Please design the posts that hold up the dock bars, between which loaded dollies are parked. Take the top of the floor rail as zero. The underside of the dock bar is at 122 mm. The bar is 40 mm square and runs along the dock on two posts. A tie strip runs along the posts' inner faces from 87 to 127 mm, and those faces must lie flush with the bar's inner face. The floor rail reaches 44 mm outward from that plane: stay on it.

When a dolly hits its stop, each post sees 1.1 kN along the dock and 0.3 kN across it, both at 142 mm. Everything is joined for good and painted, indoors. We need 320 a year.

A post between two flat faces needs no feet or brackets, so I use S235 square tube, sawn to 122 mm and welded at both ends. A 40 mm section matches the bar, which puts the inner faces flush and gives the tie strip a flat face to weld to.

With a 3 mm wall and rounded corners the section modulus is about 4,660 mm³. The blow bends the root by 1.1 kN × 142 mm = 156 Nm one way and 43 Nm the other, together about 43 MPa at a corner. That ignores any help from the strip, and is far below the 235 MPa yield.

Welding closes both ends, so a 4 mm hole in one wall, a quarter of the way up, lets the hot air out. One saw cut and one drilled hole suit 320 a year.

The model, in FreeCAD:

```python
"""Dock post."""

import FreeCAD as App
import Part
from FreeCAD import Vector

BACK = Vector(0, 1, 0)
FLOOR_RAIL_T = 25
DOCK_BAR = 40
DOCK_Z = 167
POST_WALL = 3


def rounded_bar(side, radius, height):
    """A square bar about the z axis, with its upright edges rounded."""
    bar = Part.makeBox(side, side, height, Vector(-side / 2, -side / 2, 0))
    upright = [e for e in bar.Edges if abs(e.CenterOfMass.z - height / 2) < 0.001]
    return bar.makeFillet(radius, upright)


height = DOCK_Z - DOCK_BAR / 2 - FLOOR_RAIL_T
post = rounded_bar(DOCK_BAR, 2 * POST_WALL, height)
post = post.cut(rounded_bar(DOCK_BAR - 2 * POST_WALL, POST_WALL, height))
vent = Part.makeCylinder(4 / 2, POST_WALL, Vector(0, DOCK_BAR / 2 - POST_WALL, height / 4), BACK)
post = post.cut(vent)  # weld vent

result = post
Part.show(result)
```
